This is the fixed half of the hinge on which a tricopter's tail motor tilts 40° to each side. With the middle of the tilt axis as datum, the boom's flat top is 7 mm below and takes M3 screws 7 mm to either side; the axis is a ground 3 mm pin, 24 mm from its head to its clip groove, which must not turn in this part, and on it swings a knuckle 16 mm long and 6.4 mm across under a motor plate 27.5 mm in diameter, whose underside is 3.5 mm above the axis. The rotor pulls with 7 N and, when tilted fast, twists the pin end to end with 0.4 N m; 200 a year are needed, for use outdoors.

The twist outweighs the thrust. Across lugs 20 mm apart, 0.4 N m is 20 N, and half the thrust makes it 24 N a lug. Each lug is 3.55 mm thick with about 1.7 mm of wall round the pin, 12 mm² in all, so it sees 2 MPa. PA12 is ample, and powder printing needs no mould.

Length is what needs care. The base is 23.6 mm long under a 24 mm pin grip, so the clip finds its groove even when a print comes out a little long. The knuckle has 0.25 mm of play at each end. The lugs are reamed to 2.95 mm, which holds the pin fast.

The foot is 2 mm thick and 21 mm wide; at 40° its edge still clears the motor plate by 0.6 mm. A rib 7.6 mm wide and 3.3 mm high joins the lugs and stops 0.5 mm below the knuckle.

CAD program (OpenSCAD, mm):

```openscad
// Hinge base.

$fn = 96;

M3_CLEAR = 3.2;
SIDES = [1, -1];  // the lug at -y, the lug at +y

SERVO_H = 12;
CRADLE_T = 1;
AXIS_H = CRADLE_T + SERVO_H / 2;
KNUCKLE_R = 3.2;
KNUCKLE_L = 16;
// from the pin's head to its groove; the printed base is shorter, so that the clip always finds its groove
PIN_GRIP = 24;
CLIP_ROOM = 0.4;
HINGE_W = 21;
HINGE_L = PIN_GRIP - CLIP_ROOM;
HINGE_T = 2;
HINGE_PLAY = 0.25;
HINGE_SCREW_X = 7;
HINGE_R = 3;
HINGE_LUG_T = (HINGE_L - KNUCKLE_L) / 2 - HINGE_PLAY;
// rib between the lugs
SPINE_W = 7.6;
SPINE_H = 3.3;
PIN_D = 3;
LUG_BORE = PIN_D - 0.05;
eps = 0.01;

module plate() {
    linear_extrude(HINGE_T)
        offset(r = HINGE_R)
            square([HINGE_W - 2 * HINGE_R, HINGE_L - 2 * HINGE_R], center = true);
}

module spine() {
    translate([-SPINE_W / 2, -HINGE_L / 2, 0])
        cube([SPINE_W, HINGE_L, SPINE_H]);
}

// the foot of the lug runs down through the plate
module lug() {
    rotate([90, 0, 0])
        linear_extrude(HINGE_LUG_T, center = true) {
            circle(KNUCKLE_R);
            polygon([
                [-KNUCKLE_R, 0],
                [-KNUCKLE_R - 1, HINGE_T - AXIS_H],
                [-KNUCKLE_R - 1, -AXIS_H],
                [KNUCKLE_R + 1, -AXIS_H],
                [KNUCKLE_R + 1, HINGE_T - AXIS_H],
                [KNUCKLE_R, 0]
            ]);
        }
}

difference() {
    union() {
        translate([0, 0, -AXIS_H]) {
            plate();
            spine();
        }
        for (side = SIDES)
            translate([0, -side * (HINGE_L - HINGE_LUG_T) / 2, 0])
                lug();
    }
    rotate([90, 0, 0])
        cylinder(d = LUG_BORE, h = HINGE_L + 2 * eps, center = true);
    for (x = [HINGE_SCREW_X, -HINGE_SCREW_X])
        translate([x, 0, -AXIS_H - eps])
            cylinder(d = M3_CLEAR, h = HINGE_T + 2 * eps);
}
```
